Link between the plug of a relief valve and the piston that lifts it. Everything is measured up from the shaft's lower face, valve shut.

The plug's 20 mm stem butts there. It has a 14.45 mm pilot, 10 long, then an M14 x 2 stud with thread from 14 to 30. Both sides are held with 17 mm spanners.

From 49.5 to 74.5 the shaft runs through a fixed cover with a scraper, a rod O-ring and a 20.2 mm guide, and slides 20 mm up. Only the valve's seat may stop it going down.

The piston's hub lies from 83 to 91.5, with a 16 mm bore and an O-ring in it. A spring presses it down with up to 1.53 kN; air below it, 8 bar, pulls the plug up with up to 1.5 kN. Air must not escape through the shaft. The spring leaves a 39 mm circle clear above the hub. 1,000 a year.

Force comes down through the piston and goes up through it, so the shaft holds the hub from both sides. Below is a collar, 30 mm across and 7 mm thick; 1.53 kN on its face is about 4 MPa. Above is a circlip groove for 16 mm, 0.1 mm clear of the hub. At 1.5 kN its shoulder sees about 82 MPa.

The collar's underside is at 76, 1.5 mm above the cover, so the seat alone stops the plug.

The lower end has a 14.5 mm pilot bore, 11 mm deep, and an M14 thread to 34 mm. The hole is blind, so air can't pass through to the plug's side.

Scraper and O-ring are pushed over this end. It is therefore coned by 1 mm a side, and the 17 mm flats run out in 30 degree ramps. The shaft is turned from 304 bar, as it stays out of the product, and polished for the seals.

CAD program (CadQuery, mm):

```python
"""Actuator shaft."""

from math import radians, tan
import cadquery as cq

FIT = 0.1
LEAD_IN, ROD_LEAD_IN = (0.7, 2), (1, 2.5)  # radial and axial, for a seal: into a bore, and onto stem and shaft
DRILL_POINT = 0.3  # of a drill's diameter
STEM_R = 10
FLATS, FLATS_L, FLATS_RAMP = 17, 7, 30  # the flats run out in a ramp, up which the seals slide
PILOT_R = 7.25
PILOT_L = 10
STUD_D = 14
STUD_PITCH = 2
STUD_L = 30
PILOT_BORE = (PILOT_R + 0.4, 0), (PILOT_R, 0.4), (PILOT_R, PILOT_L + 1)
SHAFT_L, COLLAR_R, COLLAR_H, PIN_R, PIN_L = 83, 15, 7, 8, 13
CIRCLIP_R = 7.6
CIRCLIP_SLOT = 1.1
PISTON_HUB = 8.5


def turned(*corners):
    """A half section through corners (r, z), revolved about Z."""
    return cq.Workplane("XZ").polyline(corners).close().revolve(360, (0, 0, 0), (0, 1, 0))


def band(r0, r1, z0, z1):
    return turned((r0, z0), (r1, z0), (r1, z1), (r0, z1))


CIRCLIP_GROOVE = band(CIRCLIP_R, PIN_R, SHAFT_L + PISTON_HUB + FIT, SHAFT_L + PISTON_HUB + FIT + CIRCLIP_SLOT)


def tapped_hole(d, pitch, depth):
    """A blind tapped hole that rises from z = 0."""
    core, drilled = d - pitch, depth + 1.6 * pitch
    return turned((0, 0), (d / 2, 0), (d / 2, depth), (core / 2, depth), (core / 2, drilled), (0, drilled + DRILL_POINT * core))


def spanner_flats(z):
    """What is milled off the rod on both sides of the joint, at z, between plug and shaft."""
    flat, end = FLATS / 2, FLATS_L + FLATS / 2 / tan(radians(FLATS_RAMP))
    return (
        cq.Workplane("YZ")
        .polyline([(flat, z + FLATS_L), (flat, z - FLATS_L), (FLATS, z - end), (FLATS, z + end)])
        .close()
        .extrude(STEM_R, both=True)
        .mirror("XZ", union=True)
    )


pin, end = PIN_R - FIT / 4, SHAFT_L + PIN_L
collar_z = SHAFT_L - COLLAR_H
shaft = (
    turned((0, 0), (STEM_R - ROD_LEAD_IN[0], 0), (STEM_R, ROD_LEAD_IN[1]), (STEM_R, collar_z),
           (COLLAR_R, collar_z), (COLLAR_R, SHAFT_L), (pin, SHAFT_L), (pin, end - LEAD_IN[1]), (pin - LEAD_IN[0], end), (0, end))
    .edges(cq.selectors.BoxSelector(
        (-STEM_R - 1, -STEM_R - 1, collar_z - 1), (STEM_R + 1, STEM_R + 1, collar_z + 1), boundingbox=True))
    .fillet(0.8)
    .edges("%CIRCLE")
    .edges(cq.selectors.RadiusNthSelector(-1))
    .fillet(0.5)
    .cut(CIRCLIP_GROOVE)
    .cut(tapped_hole(STUD_D, STUD_PITCH, STUD_L + 2 * STUD_PITCH))
    .cut(turned((0, 0), *PILOT_BORE, (0, PILOT_BORE[-1][1])))
    .cut(spanner_flats(0))
)

result = shaft
```
